An air cylinder's polished stainless rod, 20 mm in diameter, slides 56 mm through an aluminium gland. It needs a bearing there, because the rod would wear the aluminium.

Take the gland's outer end as datum. The gland can be bored for you up to 30 mm wide and 10 mm deep from that end; the rod's seal starts at 11.5 mm. Beyond your bearing the gland is bored 20.3 mm, and the rod must never touch it.

The drive below is symmetrical, so the side load should be small; allow 1,000 N for uneven friction. Expect 20,000 double strokes between services, in clean room air. There is no space for a screw or clip.

With no room for a fastener, the bearing is a plain bush held by its press fit. It is turned from phosphor bronze, which wears well on polished steel.

It is 9 mm long and so ends 2.5 mm before the seal's groove. Even 1,000 N on 20 × 9 mm is only 5.6 MPa, so a longer bush is not needed.

The outside is 24.07 mm for a 24 mm hole. That is a tight fit for a wall of 2 mm, and it closes the bore by about 0.05 mm. The bore is therefore turned to 20.1 mm and ends up with 0.05 mm of play on the rod. This is less than the 0.3 mm in the gland beyond, so the bush guides the rod.

A long chamfer, 0.5 × 1 mm, leads the bush into its hole.

The part in FreeCAD (millimetres):

```python
"""Rod bush."""

import FreeCAD as App
import Part
from FreeCAD import Vector

RUN = 0.05
ROD_D = 20
ROD_BUSH = (24, 9)
ROD_BUSH_R, ROD_BUSH_BORE = (ROD_BUSH[0] + 0.07) / 2, ROD_D + 2 * RUN  # held by its fit alone, which closes the bore by 0.05
ROD_BUSH_OUT = [(ROD_BUSH_R, 0), (ROD_BUSH_R, ROD_BUSH[1] - 1), (ROD_BUSH_R - 0.5, ROD_BUSH[1])]
inside = [(ROD_BUSH_BORE / 2, 0), (ROD_BUSH_BORE / 2, ROD_BUSH[1])]

points = [Vector(r, 0, z) for r, z in ROD_BUSH_OUT + inside[::-1]]
profile = Part.Face(Part.makePolygon(points + points[:1]))
body = profile.revolve(Vector(0, 0, 0), Vector(0, 0, 1), 360)

result = body
Part.show(result)
```
